The rear panel of a warehouse robot comes off whenever the battery is changed, and this upright holds one side of it. Measured from the robot's centreline and from the floor, the panel's screws are M5 at 144 across, 147 up, and 168 across, 88 up, through 6.5 mm holes in 1.5 mm sheet. The upright stands on a base plate whose top is 35.8 up, in a slot centred 155 across and open at the plate's rear edge. A lengthwise rib, 130 to 133 across, and a castor's shelf, 108 to 113 up, end against its inner face and are welded to it. The battery's ears slide past 128 across. The next panel begins 194 across, and the shell leans inward above 162. Trolleys will hit the panel. 200 a year, for left and right.

This post is a nut plate that is also part of the frame. I cut it by laser from 4.76 mm S235, which gives an M5 thread almost six turns without a separate nut to lose or tear out when a rental crew takes the panel off again and again.

It is 55 wide, from 130 to 185. The inner edge lines up with the rib and leaves the battery's ears 2 mm; the outer edge stays 9 short of the neighbouring panel. It ends 160 up, just under the bend where the shell begins to lean.

One tab in the base plate sets its place across for welding; the slot is open to the rear, so a clamp must hold the post forward against the rib and the shelf. The two threads are at different heights and distances, but they go right through, so the same piece turned over serves the other side.

The laser leaves its edges sharp, and hands pass the inner one whenever the battery is changed. So I break the outline by 0.3 mm before the post is welded in, on both faces, since either may face out.

CAD program (OpenSCAD, mm):

```openscad
// Door post, drawn lying flat: x runs across from the robot's centreline, y up from the floor.

$fn = 96;

PLATE_T = 4.76;
EDGE_BREAK = 0.3;  // hands pass the post when the battery is changed
SKIRT = [366, 279, 195, 424];  // a quarter of the octagon: x and y of the side's corner, then of the end's
KNEE_Z = 162;
END_SCREW_X = 144;
END_SCREW_Z = 147;
LOW_SCREW_X = 168;
LOW_SCREW_Z = 88;
BASE_Z = 31;
FLOOR_Z = BASE_Z + PLATE_T;
RIB_X = 130;
TAB_L = 20;
TAB_H = 2.8;
POST_X = SKIRT[2] - 10;
TAB_X = 155;  // the tab locates the plate for welding
eps = 0.01;

// A convex outline made into a plate, with the edges of both faces broken.
module slab(height) {
    hull() {
        translate([0, 0, EDGE_BREAK])
            linear_extrude(height - 2 * EDGE_BREAK)
                children();
        linear_extrude(height)
            offset(delta = -EDGE_BREAK)
                children();
    }
}

module holes(d, points) {
    for (p = points)
        translate([p[0], p[1], -eps])
            cylinder(d = d, h = PLATE_T + 2 * eps);
}

// The tab's root is at y = 0; it runs on into the plate by its own height.
module tab() {
    polygon([
        [-TAB_L / 2, TAB_H],
        [-TAB_L / 2, 1 - TAB_H],
        [1 - TAB_L / 2, -TAB_H],
        [TAB_L / 2 - 1, -TAB_H],
        [TAB_L / 2, 1 - TAB_H],
        [TAB_L / 2, TAB_H]
    ]);
}

difference() {
    union() {
        slab(PLATE_T)
            translate([RIB_X, FLOOR_Z])
                square([POST_X - RIB_X, KNEE_Z - 2 - FLOOR_Z]);
        translate([TAB_X, FLOOR_Z, 0])
            slab(PLATE_T)
                tab();
    }
    holes(5, [[END_SCREW_X, END_SCREW_Z], [LOW_SCREW_X, LOW_SCREW_Z]]);
}
```
